- Carries the tilting shade of a plug-in wall lamp. Datum: the wall plane, on the lamp's centre line.
- Shade pivots: two steel bosses, 14 mm across, to be welded on faces 63.5 mm either side of centre. Their common axis is level, 120 mm from the wall.
- Wall: solid, two 4.2 mm screws with 8 mm heads in 6 mm plugs. The buyer drills by hand and drives them with a 150 mm blade. The shade is in the way: 117 mm across at the pivot axis, narrower above.
- The shade's top swings to 64 mm from the axis; leave 30 mm beyond it for the cord.
- The 5.5 mm braided cord must loop over the part and drop behind it, against the wall.
- Loads: 14 N down at each pivot; 50 N sideways, shared by both.
- No fixings visible on the outer sides.
- 20,000 a year, dry rooms.

A U of 20 x 3 mm S235 strip suits a progressive die and takes the welded bosses. The knock decides the section: 25 N × 120 mm on each leg, over 15.5 × 3² / 6 = 23.3 mm³ beside a screw hole, is 129 MPa against a yield of 235. The downward load bends the strip on edge and gives only 8 MPa.

The middle of the back is formed into a bridge 15 mm off the wall, so the cord can turn over it and drop behind. Its front face stays 38 mm clear of the shade's top. Tumbling rounds the strip's edges to 0.4 mm where the braid lies.

The screw holes are 51 mm from centre, near the legs, where the blade can pass outside the narrowing shade. One is round, 4.5 mm; the other is a 7 mm slot that takes up drilling error. Both sit 3 mm above the middle, which lengthens the heel to 13 mm and eases the pull on the plugs. The legs bend at 3 mm inside radius, clear of the holes, and end in a rounded tip.

The model, in CadQuery:

```python
"""Bracket. Its origin is the middle of the face that lies on the wall."""

import math
import cadquery as cq

STRIP_W = 20
STRIP_T = 3
BEND_R = 3
LEG_X = 63.5  # inner face of each leg
REACH = 120  # wall to pivot axis
TIP = 14  # pivot axis to the leg's end
TIP_R = 11
TIP_CORNER_R = 5
STRIP_EDGE_R = 0.4  # tumbled, since the cord lies over it
BRIDGE_W = 50  # the back stands off the wall here: the cord loops over it, and drops behind it
BRIDGE_H = 15
BRIDGE_ANGLE = 60
FIXING_PITCH = 102  # close to the legs, where a 150 mm blade passes over the pivots, 6 degrees askew
FIXING_Z = 3  # above the strip's middle, for a longer heel
FIXING_D, FIXING_SLOT = 4.5, 7  # one hole, and one slot that takes up the error in the wall's holes


def tan(degrees):
    return math.tan(math.radians(degrees))


def leg_outline(length):
    """A leg seen from the side: the pivot is at the origin, and the strip runs along +x."""
    corner_x = TIP_R - TIP - math.sqrt(TIP_R**2 - (STRIP_W / 2) ** 2)
    return (
        cq.Workplane("YZ", origin=(0, -REACH, 0))
        .moveTo(length, STRIP_W / 2)
        .lineTo(corner_x, STRIP_W / 2)
        .threePointArc((-TIP, 0), (corner_x, -STRIP_W / 2))
        .lineTo(length, -STRIP_W / 2)
        .close()
    )


mid, foot = STRIP_T / 2, BRIDGE_W / 2 + BRIDGE_H / tan(BRIDGE_ANGLE)
right = [(BRIDGE_W / 2, -mid - BRIDGE_H), (foot, -mid), (LEG_X + mid, -mid), (LEG_X + mid, -REACH - 2 * TIP)]
side = (
    leg_outline(2 * REACH)
    .extrude(2 * LEG_X, both=True)
    .edges("|X")
    .edges("<Y")
    .fillet(TIP_CORNER_R)
)

points = [(-x, y) for x, y in reversed(right)] + right
path = cq.Wire.makePolygon([cq.Vector(x, y, 0) for x, y in points]).fillet(BEND_R + mid)
strip = cq.Sketch().rect(STRIP_T, STRIP_W).vertices().fillet(STRIP_EDGE_R)

fixings = (
    cq.Workplane("XZ")
    .moveTo(FIXING_PITCH / 2, FIXING_Z)
    .circle(FIXING_D / 2)
    .moveTo(-FIXING_PITCH / 2, FIXING_Z)
    .slot2D(FIXING_SLOT, FIXING_D)
    .extrude(STRIP_T)
)

bracket = (
    cq.Workplane("XZ", origin=(-LEG_X - mid, -REACH - 2 * TIP, 0))
    .placeSketch(strip)
    .sweep(path, transition="transformed")
    .intersect(side)
    .cut(fixings)
)

result = bracket
```
